A delivery robot's two driven wheels each hang on a sprung arm, which this part is. Datum: the pivot axis, x to the rear, z up.
- Pivot: 15 mm h9 shaft, turning with the arm and held by a 5 mm roll pin.
- Wheel axle at x 88, z 45: 15 mm, with flats 13 mm apart above and below. A clamp bar, 50 × 25 × 8 mm, holds it with two M6 screws 32 mm apart.
- Spring foot, 25 mm across with an M4 screw, at x 36, z 19; up to 310 N.
- Damper eye on the inner face at x 48, z 9, on an M5 shoulder screw.
- Rubber buffers, 20 mm across, at x 118, with faces at z -7 and z 80. They end a swing of 9.5° down and 10.5° up.
- Room across: 30 mm between pivot bearing and tyre.
- Worst load: 400 N up and 100 N along the floor at the tyre, 100 mm below the axle and 55 mm outboard of the pivot bearing. Motor torque 10 N m.
- 4,000 a year, left and right.

All the interfaces lie in one side view, so the arm is a flat profile, laser-cut from 20 mm aluminium plate. That thickness fits the 30 mm gap.

The axle drops into a milled slot 15.2 mm wide. Its lower flat rests on the slot's floor, which takes the motor's torque, and its upper flat stands 0.5 mm above the arm, so the clamp bar presses on the axle first. M6 threads 15 mm deep lie at both sides.

The arm is slimmest just behind the spring, about 21 mm deep. There 400 N × 31 mm + 100 N × 64 mm = 19 N m, over 1,440 mm³, gives 13 MPa in bending. The tyre runs 45 mm outboard of the arm's middle, which adds a twist of 18 N m, or about 10 MPa in shear.

Two edges are cut at the swing angles, so that each lies flat on its buffer at the end of travel. The pivot bore is chamfered on both faces and the damper's thread runs right through, so one piece serves left and right.

CAD program (CadQuery, mm):

```python
"""Wheel carrier. A trailing arm: the wheel's thrust presses it down and braking lifts it, by 0.6 N for each newton.
Here x = 0 is the wheel's axle, y = 0 the middle of the plate and z = 0 the floor; the pivot axis lies at x -88, z 55."""

import math
import cadquery as cq

PLATE_Z = 29
PLATE_T = 4
PLATE_TOP = PLATE_Z + PLATE_T
SWING_X = -88
SWING_Z = 55
SWING_D = 15
CROSS_PIN_D = 5
DROOP, BUMP = 9.5, 10.5  # degrees of swing, for 15 mm down and up at the wheels
CARRIER_T = 20
CARRIER_EYE = 14
CARRIER_TOP, AXLE_SLOT_W, AXLE_SLOT_DEPTH = 106, 15.2, 12.5
CLAMP_X = 16
CLAMP_L = 50
BLOCK_Z = 150
BLOCK_T = 12
SEAT_Z = 74
SEAT_THREAD = (9, 12)
SPRING_X = -52
SPRING_D = 25
BUFFER_X = 30
BUFFER_D = 20
BUFFER_H = 15
DAMPER_X = -40
DAMPER_ZS = (64, BLOCK_Z + BLOCK_T / 2)
END_THREAD, END_DRILL = 15, 18
BOTH = (-1, 1)


def outline(points, plane="XY"):
    """A closed profile through corners (u, v, radius)."""
    corners = [cq.Vector(u, v) for u, v, r in points]
    profile = cq.Workplane(plane)
    for k, (at, (_, _, r)) in enumerate(zip(corners, points)):
        a, b = (corners[k - 1] - at).normalized(), (corners[(k + 1) % len(points)] - at).normalized()
        half = a.getAngle(b) / 2
        start, end = at + a * (r / math.tan(half)), at + b * (r / math.tan(half))
        middle = at + (a + b).normalized() * (r / math.sin(half) - r)
        profile = profile.lineTo(start.x, start.y) if k else profile.moveTo(start.x, start.y)
        profile = profile.threePointArc((middle.x, middle.y), (end.x, end.y))
    return profile.close()


def blind_threads(body, places, z, d, thread, drill):
    top = cq.Workplane("XY", origin=(0, 0, z))
    return body.copyWorkplane(top).pushPoints(places).cboreHole(d - PITCH[d], d, thread, depth=drill)


PITCH = {3: 0.5, 4: 0.7, 5: 0.8, 6: 1}


def buffer_pad(z, swing):
    """The ends of the carrier's edge that lies level at this height when it has swung so far."""
    c, s = math.cos(math.radians(-swing)), math.sin(math.radians(-swing))
    v = z - SWING_Z
    us = [BUFFER_X + side * (BUFFER_D / 2 + 2) - SWING_X for side in BOTH]
    return [(SWING_X + u * c - v * s, SWING_Z + u * s + v * c, 2) for u in us]


def carrier_blank():
    nose, chin, shoulder = SWING_X - CARRIER_EYE, SWING_Z - CARRIER_EYE, CLAMP_L / 2 + 2
    side = [(nose, SEAT_Z, 10), (nose, chin, 10), (SWING_X + 8, chin, 10), *buffer_pad(PLATE_TOP + BUFFER_H, -DROOP),
            *buffer_pad(BLOCK_Z - BUFFER_H, BUMP)[::-1], (shoulder, CARRIER_TOP, 2), (-shoulder, CARRIER_TOP, 3),
            (SPRING_X + SPRING_D / 2 + 8, SEAT_Z, 6)]
    return outline(side, "XZ").extrude(CARRIER_T / 2, both=True)


carrier = carrier_blank().cut(
    cq.Workplane("XY", origin=(0, 0, CARRIER_TOP - AXLE_SLOT_DEPTH))
    .box(AXLE_SLOT_W, 2 * CARRIER_T, AXLE_SLOT_DEPTH, centered=(True, True, False))
)
for plane, s in zip(("XZ", "ZX"), BOTH):
    eye = cq.Workplane(plane, origin=(SWING_X, s * CARRIER_T / 2, SWING_Z))
    carrier = carrier.copyWorkplane(eye).pushPoints([(0, 0)]).cskHole(SWING_D, SWING_D + 1, 90)  # H7 on the shaft's h9
carrier = (
    carrier.copyWorkplane(cq.Workplane("XY", origin=(0, 0, SEAT_Z)))
    .pushPoints([(SWING_X, 0)])
    .hole(CROSS_PIN_D)
)
carrier = blind_threads(carrier, [(s * CLAMP_X, 0) for s in BOTH], CARRIER_TOP, 6, END_THREAD, END_DRILL)
carrier = blind_threads(carrier, [(SPRING_X, 0)], SEAT_Z, 4, *SEAT_THREAD)
carrier = (
    carrier.copyWorkplane(cq.Workplane("XZ", origin=(0, -CARRIER_T / 2, 0)))
    .pushPoints([(DAMPER_X, DAMPER_ZS[0])])
    .hole(5)
)

result = carrier
```
